The roof of a wafer inspection machine consists of two 1.52 mm steel sheets that meet with a 2 mm gap, and under this seam a tie joins the frame's front and rear top rails, which are 25 mm high and 863 mm apart. Both sheets have 3.4 mm holes 12 mm from the seam's middle, at 131.5, 331.5, 531.5 and 731.5 mm from the front rail, and a sloping post, 25 mm wide, stands underneath at 104.5 mm, reaching from 23.5 mm left of the seam to 1.5 mm right of it. A fan filter stands on the left sheet with its side 29.5 mm from the seam and its air opening 49.5 mm from it, which must stay free; it brings about 150 N on the tie, and 60 ties are made a year.

The tie must take two sheet edges, a post and a share of a filter's weight, so it is wide and low: S235 box section, 50 × 25 × 3, sawn to 863 and welded between the rails with its top flush.

At 50 wide it laps each roof sheet by 24, covers the whole head of the post, and ends 4.5 short of the filter's side, so the thin sheet has almost no free span there. A 25 wide tie would leave 11 of the post's head hanging out. The filter's opening stays clear by 24.5.

Eight M3 threads hold the edges down. The 3 mm wall gives them six turns. They are drilled in the top wall only, and they vent the tube while its ends are welded.

From the post to the rear rail it spans about 758: 150 × 758 / 4 / 3,000 mm³ = 9.5 MPa. The frame's powder coat protects it.

The model, in OpenSCAD:

```openscad
// Seam tie.

$fn = 96;

DEPTH = 1280;
TUBE_WALL = 3;
LIGHT = 25;
FRAME_Y = [62, DEPTH - 42];
TOP_Y = [350, FRAME_Y[1]];
SEAM_TIE_W = 50;
SEAM_SCREWS = [for (u = [-12, 12], v = row_of(200, 4)) [u, (TOP_Y[0] + TOP_Y[1]) / 2 + v]];  // both roofs are screwed to the tie under their seam

function row_of(pitch, count) = [for (k = [0 : count - 1]) pitch * (k - (count - 1) / 2)];

module oblong(wide, high, radius) {
    offset(r = radius)
        square([wide - 2 * radius, high - 2 * radius], center = true);
}

// Box section from the origin along the y axis.
module tube(length, wide, high, wall = TUBE_WALL) {
    translate([0, length, 0])
        rotate([90, 0, 0])
            linear_extrude(length)
                difference() {
                    oblong(wide, high, 1.5 * wall);
                    oblong(wide - 2 * wall, high - 2 * wall, 0.5 * wall);
                }
}

module tie() {
    difference() {
        tube(TOP_Y[1] - TOP_Y[0] - LIGHT, SEAM_TIE_W, LIGHT);
        // screw holes through the upper wall only
        translate([0, -TOP_Y[0] - LIGHT / 2, 0])
            for (point = SEAM_SCREWS)
                translate(point)
                    cylinder(d = 3, h = LIGHT);
    }
}

tie();
```
